This is the fixed half of a robot's end stop. It mounts on the outside of a cast-iron drum with an 11 mm wall, on a machined seat of 204 mm radius that lies 152 to 185 mm above the drum's foot.

A pin turns with the robot, pointing outward at a height of 204 mm. It carries a rubber sleeve 36 mm across that spans radii from 222 to 256 mm. The block must catch the sleeve from either side, between 170° and 172° from the pin's position opposite the block. The blow is 31 kN along the drum's circumference. Other parts of the robot sweep past above 188 mm within a radius of 210 mm, and above 226 mm outside it. 600 a year.

The sleeve's underside is at 186 mm, so the mounting bar stops at 184 and only a post rises into its path, to 216. The post is 36 mm wide and starts at 240 mm radius, where the sleeve meets it at about 171.4° from either side.

The neck between bar and post works hardest. It's 36 × 32 mm; 31 kN acts 20 mm outside it and 36 mm above its middle, which bends and twists it to about 265 MPa combined at its sides. Its top face is worse off: there 141 MPa from the twist and 40 MPa of direct shear add up, which counts as √3 × 181 ≈ 314 MPa. Normalised C45 bar yields at some 305, so the block must be made from quenched and tempered C45, which yields at 370 or more in this thickness. An 8.5 mm fillet eases the corner.

The back is hollowed to the drum's radius. Two M10 screws hold the bar on, and the far one resists tipping with 31 × 36 / 99 ≈ 11 kN. Two 12 mm dowels, 106 mm apart, take the blow itself at about 19 kN each. They are reamed through block and drum together so that both share it.

The block is milled from bar and blackened.

The model, in CadQuery:

```python
"""Stop block: x points outward from the seat, 204 mm from the drum's axis, and z up from the bar's underside, 152 mm above the drum's foot."""

import cadquery as cq

CLEAR = {3: 3.4, 4: 4.5, 5: 5.5, 6: 6.6, 8: 9, 10: 11, 12: 13.5, 16: 18}

STOP_SEAT_R = 204
STOP_BAR_T = 16
STOP_BAR_H = 32
STOP_BAR_HALF = 64
STOP_SCREW_Y = 35
STOP_DOWEL_Y = 53
STOP_DOWEL = (12, 30)
POST_X0, POST_X1, POST_W, POST_H = 36, 56, 36, 64  # from the seat


def stop_block_outline():
    """A bar that is hollowed to the drum, and the nose that carries the post."""
    side = [(-STOP_BAR_T, STOP_BAR_HALF), (STOP_BAR_T, STOP_BAR_HALF), (STOP_BAR_T, POST_W / 2), (POST_X1, POST_W / 2)]
    return [(x, -y) for x, y in side] + side[::-1]


block = cq.Workplane("XY").polyline(stop_block_outline()).close().extrude(POST_H)
block = (
    block.edges("|Z")
    .filter(lambda e: abs(e.Center().x - STOP_BAR_T) < 0.01 and abs(e.Center().y) < STOP_BAR_HALF - 1)
    .fillet(8.5)
)
block = (
    block.edges("|Z")
    .filter(lambda e: e.Center().x > POST_X1 - 0.01 or (e.Center().x > 0 and abs(e.Center().y) > STOP_BAR_HALF - 0.01))
    .fillet(3)
)

drum = cq.Workplane("XY", origin=(-STOP_SEAT_R, 0, -1)).circle(STOP_SEAT_R).extrude(POST_H + 2)
over_bar = cq.Workplane("XY").box(
    POST_X0 + 2 * STOP_BAR_T, 2 * (STOP_BAR_HALF + 22), POST_H + 1 - STOP_BAR_H, centered=(False, True, False)
).translate((-2 * STOP_BAR_T, 0, STOP_BAR_H))
block = block.cut(drum).cut(over_bar)

bar_face = cq.Workplane("YZ", origin=(STOP_BAR_T, 0, STOP_BAR_H / 2))
screws = (
    bar_face.workplane(offset=0.5)
    .pushPoints([(-STOP_SCREW_Y, 0), (STOP_SCREW_Y, 0)])
    .circle(CLEAR[10] / 2)
    .extrude(-(STOP_BAR_T + 5))
)
dowels = (
    bar_face.workplane(offset=0.5)
    .pushPoints([(-STOP_DOWEL_Y, 0), (STOP_DOWEL_Y, 0)])
    .circle(STOP_DOWEL[0] / 2)
    .extrude(-(STOP_BAR_T + 10))
)

result = block.cut(screws).cut(dowels)
```
